Each end of a service robot's base needs a white cover from 126 mm above the floor, where a sensor slot ends, up to a seam at 404 mm. Measured from the base's centre, the skin is a cylinder of 360 mm radius, its middle flattened 2.3 mm at the top, between sides that lean in by 3° from 251 mm half width at the floor, and it meets flat side panels at a seam 240 mm along at the top, leaning by 1.8°. Tapped M4 points wait behind it: on each side at 238 mm along, 134 high, and 242 along, 245 high; at the end at 134 high, one in the middle and one 181 mm to each side, 305 mm along, facing 15° off the long axis; and on a post 352.5 mm out, 244 high. Trolleys push with 200 N, the surface is wiped daily, and 120 are needed a year.

At 120 a year a curved cover of this size suits vacuum forming over a simple pattern. I use white ABS, 3 mm, coloured through so that scratches don't show a second colour. The 3 mm is the mean wall after forming: the pattern's surface, with its upright faces above and below the panel, is about 1.9 times the area it stands on, so the sheet must start at 3 × 1.9 = 5.7 mm, which means 6 mm stock.

The panel leaves the pattern along the base's length, so its sides draw in by 1.2°. The vertical corners have a 34 mm radius, which keeps the sheet from thinning at a sharp edge.

Eight M4 screws hold it, in 4.5 mm holes. The upper middle one sits in a dimple 4.5 mm deep that brings the sheet back to the post. At 181 mm from the middle the skin faces 30° outward while the fixing faces 15°, so each outer foot screw gets a notch with a flat floor. Dimple and notches have sloping walls and release from the pattern.

The leaning seams are routed after forming, 0.5 mm short of the seam's middle. The 200 N push is to be tested.

The part in CadQuery (millimetres):

```python
"""End panel."""

import math
import cadquery as cq

SIDES = (-1, 1)
CLEAR = {2: 2.4, 2.5: 2.9, 3: 3.4, 4: 4.5, 5: 5.5, 6: 6.6, 8: 9}  # clearance holes


def sin(angle):
    return math.sin(math.radians(angle))


def cos(angle):
    return math.cos(math.radians(angle))


def tan(angle):
    return math.tan(math.radians(angle))


def polar(radius, angle):
    return radius * cos(angle), radius * sin(angle)


def facing(point, way):
    """The place of a screw whose head bears at point and looks along way."""
    return cq.Plane(point, normal=way)


def bore(place, diameter, depth=12, above=3):
    """A drilled hole under a place."""
    return cq.Workplane(place).workplane(offset=-depth).circle(diameter / 2).extrude(depth + above)


HALF_WIDTH, LEAN = 251, 3  # each side is one plane from the floor up
END_R, CORNER_R = 360, 34  # both ends are one cylinder about the turning centre
WALL = 3
DRAFT = 1.2
PANEL_Z = 126
SEAM_Z = 404
TOP_Z = 1424
GAP = 0.5  # from a seam's middle to each panel
SEAM_X = 240
END_SEAM_LEAN = 1.8
FACET_R = 2130  # radius, seen from the side, of the bend that flattens the skin's middle toward the top
SCREEN_X, SCREEN_Z, SCREEN_LEAN = -256, 1014, 12
DIMPLE_D = 9
DIMPLE_DEPTH = 4.5
END_DIMPLE_Z = 244


def half_width(z, depth=0.0):
    return HALF_WIDTH - z * tan(LEAN) - depth / cos(LEAN)


def leaning(x, z, lean):
    """A plane that looks along +x and leans over toward +x; its own x is the robot's y."""
    return cq.Plane((x, 0, z), (0, 1, 0), (cos(lean), 0, -sin(lean)))


END_SEAM = leaning(SEAM_X, SEAM_Z, END_SEAM_LEAN)
END_DIMPLE = facing((END_R - DIMPLE_DEPTH, 0, END_DIMPLE_Z), (1, 0, 0))
END_FOOT_Y, END_FOOT_Z = 181, 134  # the outer screws at an end panel's foot lie in notches that look more nearly along x
END_NOTCHES = [
    cq.Plane(
        (math.sqrt(END_R**2 - END_FOOT_Y**2) - 3, side * END_FOOT_Y, END_FOOT_Z),
        (0, 0, 1),
        (*polar(1, side * 15), 0),
    )
    for side in SIDES
]


def flanks(depth, start=14, lead=30):
    """Everything between the leaning sides; from lead before start on they draw in along the seam's normal."""
    start_z = END_SEAM.toWorldCoords((0, 0, start)).z
    half = [
        (half_width(z, depth - lead * tan(DRAFT)), (z - start_z) / cos(END_SEAM_LEAN))
        for z in (-20, TOP_Z)
    ]
    return (
        cq.Workplane(END_SEAM)
        .workplane(offset=start - lead)
        .polyline(half + [(-y, v) for y, v in reversed(half)])
        .close()
        .extrude(400, taper=DRAFT)
    )


def drum(sides, depth, z0, z1):
    """The plan of the base: the end cylinder between the sides, with round corners."""
    radius = END_R - depth
    cylinder = cq.Workplane(cq.Plane((0, 0, z0), (0, 1, 0), (0, 0, 1))).circle(radius).extrude(z1 - z0)
    return (
        sides.intersect(cylinder)
        .edges()
        .filter(
            lambda e: z0 + 1 < e.Center().z < z1 - 1
            and math.hypot(e.Center().x, e.Center().y) > radius - 5
        )
        .fillet(CORNER_R - depth)
    )


def facet(depth):
    """Everything behind the surface that flattens the skin's middle: upright at first, then bending back."""
    foot = END_R + 0.2
    knee = SCREEN_Z - (foot + SCREEN_X) / tan(SCREEN_LEAN)
    bend_x, bend_z = foot - FACET_R, knee - FACET_R * tan(SCREEN_LEAN / 2)
    middle, end = (
        (bend_x + x, bend_z + z)
        for x, z in (polar(FACET_R - depth, angle) for angle in (SCREEN_LEAN / 2, SCREEN_LEAN))
    )
    return (
        cq.Workplane("XZ")
        .moveTo(0, 0)
        .lineTo(foot - depth, 0)
        .lineTo(foot - depth, bend_z)
        .threePointArc(middle, end)
        .lineTo(0, end[1])
        .close()
        .extrude(400, both=True)
    )


def dimple(place, depth):
    """The cone round a sunk screw, which bears on the place."""
    radius = DIMPLE_D / 2 + depth * tan(22.5)
    return cq.Workplane(
        obj=cq.Solid.makeCone(radius, radius + 12, 12, place.toWorldCoords((0, 0, -depth)), place.zDir)
    )


def recess(place, side, depth, height=8):
    """A sunk field with sloping walls, its floor on the place."""
    spread = height + depth * math.sqrt(2)
    size = 30 + 7 + 2 * spread
    field = cq.Sketch().rect(size, size).vertices().fillet(3 + spread)
    top = cq.Plane(place.toWorldCoords((0, 0, height)), place.xDir, place.zDir * -1)
    return (
        cq.Workplane(top)
        .center((7 - 30) / 2, side * (30 - 7) / 2)
        .placeSketch(field)
        .extrude(height + depth, taper=45)
    )


def end_body(depth):
    end = drum(flanks(depth), depth, PANEL_Z - 40, SEAM_Z + 40)
    end = end.intersect(facet(depth)).cut(dimple(END_DIMPLE, depth))
    for side, place in zip(SIDES, END_NOTCHES):
        end = end.cut(recess(place, side, depth))
    return end


CHASSIS_Z = 152
PANEL_ANGLE_HOLE = 18
END_SIDE_SCREWS = [(238, CHASSIS_Z - PANEL_ANGLE_HOLE), (242, 245)]


def on_side(x, z, side):
    return facing((x, side * half_width(z), z), (0, side * cos(LEAN), sin(LEAN)))


END_SCREWS = [
    *(on_side(x, z, side) for x, z in END_SIDE_SCREWS for side in SIDES),
    *END_NOTCHES,
    facing((END_R, 0, END_FOOT_Z), (1, 0, 0)),
    END_DIMPLE,
]

panel = (
    end_body(0)
    .intersect(cq.Workplane("XY", origin=(0, 0, PANEL_Z)).rect(2000, 2000).extrude(SEAM_Z - GAP - PANEL_Z))
    .intersect(cq.Workplane(END_SEAM).workplane(offset=GAP).rect(2000, 2000).extrude(1000))
    .cut(end_body(WALL))
)
for screw in END_SCREWS:
    panel = panel.cut(bore(screw, CLEAR[4]))

result = panel
```
